A residue basket stands in the sink of a cooking machine and must be held off the floor, so that rinse water can run beneath it to a central drain. Design the support; two are used per machine, 1,000 a year.

Datum is the sink's centreline, front to rear. The basket's underside is 1.2 mm stainless sheet, 480 mm long. On each side it is unpierced and flat only between 142 and 177 mm from the centreline. The sink floor below is flat for about 190 mm each side and 230 mm to front and rear, then curves up.

Leave 8 to 12 mm of height for the water. Basket, residue and a full serving pan on top come to 15 kg. The water is hot, salty and greasy, and the support stays with the basket when it is lifted out.

Two plain bars do this job, one under each unpierced margin. I use 10 mm square 304, which is usual for kitchen sinks and welds to the stainless basket. Hot salty water left standing can pit it, first in the gap between bar and sheet, so basket and sink must be rinsed with fresh water and left to dry after each day's use. Square bar gives a flat face to the sheet above and another to the sink below. Its 10 mm height sits in the middle of the allowed range.

Centred 160 mm from the centreline, the bar covers 155 to 165 mm. That clears the outer slots by 13 mm and the basket's bend by 12 mm.

The length is 400 mm. It ends 30 mm short of the sink's curve at front and rear, so the bar sits flat and water outside it can run round the ends to the drain.

Load decides nothing: 150 N over two faces of 10 x 400 mm is 0.02 MPa. The bar is sawn to length and its ends are deburred, so that they neither cut the hands that lift the basket nor scratch the sink. It needs no further shaping.

The part in CadQuery (millimetres):

```python
"""Basket runner. The origin is the middle of the bar, 160 mm beside the sink's centreline and 5 mm above its floor; y runs from front to rear, z up."""

import cadquery as cq

RUNNER = 10
RUNNER_L = 400

result = cq.Workplane("XY").box(RUNNER, RUNNER_L, RUNNER)
```
